Between a CO2 laser and its beam expander's mounting plate lies a 26 mm gap where a shutter works. Enclose it, so that dusty cooling air reaches neither laser window nor lens, and carry the plate with its parts, about 1 kg. The beam runs 73 mm above the base. The blade, 16 mm wide, pivots 45 mm above the beam, lies 9 to 11 mm behind the plate and swings 35° to one side. A flag on it reaches 31 mm to the other side, where an 8 mm sensor with a 13 mm nut stands 8 mm out of the plate, 25 mm beside the pivot and 8 mm below it. The expander, 48 mm across, stands 4 mm out of the plate into the gap. The laser's window nose is 26 mm across and 5 mm long, with an O-ring of 2 mm section round it. The plate is 80 mm wide and its top is 140 mm above the base. 25 a year.

One milled block of 6061 fills the gap and serves as wall, seal seat and bracket. It is 80 x 140 x 26 mm and stands on the base on two M6 screws from below.

A 16 mm deep room is cut from the plate's side and leaves 10 mm of metal behind it. The open blade reaches 45 x sin 35° + 8 = 34 mm sideways, so the room is 36 mm wide on that side. Its upper corner there is cut off at a slant, which leaves metal for one of the three M5 threads that hold the plate. The other two lie below the room.

A 27 mm bore clears the nose. The O-ring's seat is 1.6 mm deep, so the ring is squeezed by 0.4 mm, a fifth of its section. Black anodising absorbs stray light.

CAD program (CadQuery, mm):

```python
"""Shutter housing."""

import cadquery as cq

PITCH = {3: 0.5, 4: 0.7, 5: 0.8, 6: 1, 8: 1.25, 10: 1.5, 12: 1.75}
TAP_DRILL = {3: 2.5, 4: 3.3, 5: 4.2, 6: 5, 8: 6.8, 10: 8.5, 12: 10.2}
DRILL_POINT = 0.3

BASE_T = 16
BEAM_H = 73
TUBE_X = 175
NOSE_D = 26
NOSE_SEAT = (31.5, 1.6)
EXPANDER_D = 48
MOUNT_X = 133
MOUNT_T = 16
MOUNT_W = 80
MOUNT_H = 140
MOUNT_WASHER_T = 2
SHUTTER_X, SHUTTER_ROOM, SHUTTER_WALL = MOUNT_X + MOUNT_T, 16, 4


def blind_thread(d, depth):
    """A tapped hole that takes a screw to depth, with the tap's run-out and the drill's point."""
    thread, core = depth + 2 * PITCH[d], TAP_DRILL[d]
    floor = thread + 3 * PITCH[d]
    return (
        cq.Workplane("XZ")
        .polyline([
            (0, 0),
            (d / 2, 0),
            (d / 2, thread),
            (core / 2, thread),
            (core / 2, floor),
            (0, floor + DRILL_POINT * core),
        ])
        .close()
        .revolve(360, (0, 0), (0, 1))
        .val()
    )


def threads(plane, points, d, length):
    """Tapped holes along the plane's normal, measured from the screw heads at points."""
    hole = blind_thread(d, length)
    return plane.pushPoints(points).eachpoint(lambda loc: hole.moved(loc), True)


def make_shutter_housing():
    depth = TUBE_X - SHUTTER_X
    half, low, high = MOUNT_W / 2 - SHUTTER_WALL, BEAM_H - EXPANDER_D / 2 - 3, MOUNT_H - SHUTTER_WALL

    housing = (
        cq.Workplane("XY")
        .box(depth, MOUNT_W, MOUNT_H, centered=(False, True, False))
        .edges("|X and >Z")
        .fillet(4)
    )
    room = (
        cq.Workplane("YZ")
        .polyline([(-half, low), (half, low), (half, BEAM_H + 20), (8, high), (-half, high)])
        .close()
        .extrude(SHUTTER_ROOM)
        .edges("|X")
        .fillet(8)
    )
    nose = cq.Workplane("YZ", origin=(0, 0, BEAM_H)).circle((NOSE_D + 1) / 2).extrude(depth)
    seat = (
        cq.Workplane("YZ", origin=(depth - NOSE_SEAT[1], 0, BEAM_H))
        .circle(NOSE_SEAT[0] / 2)
        .extrude(NOSE_SEAT[1])
    )
    mount_threads = threads(
        cq.Workplane("YZ", origin=(MOUNT_X - MOUNT_WASHER_T - SHUTTER_X, 0, 0)),
        [(-30, 32), (30, 32), (30, 128)],
        5,
        30,
    )
    shutter_threads = threads(
        cq.Workplane("XY", origin=(depth / 2, 0, 7 - BASE_T)),
        [(0, -25), (0, 25)],
        6,
        20,
    )
    return housing.cut(room).cut(nose).cut(seat).cut(mount_threads).cut(shutter_threads)


result = make_shutter_housing()
```
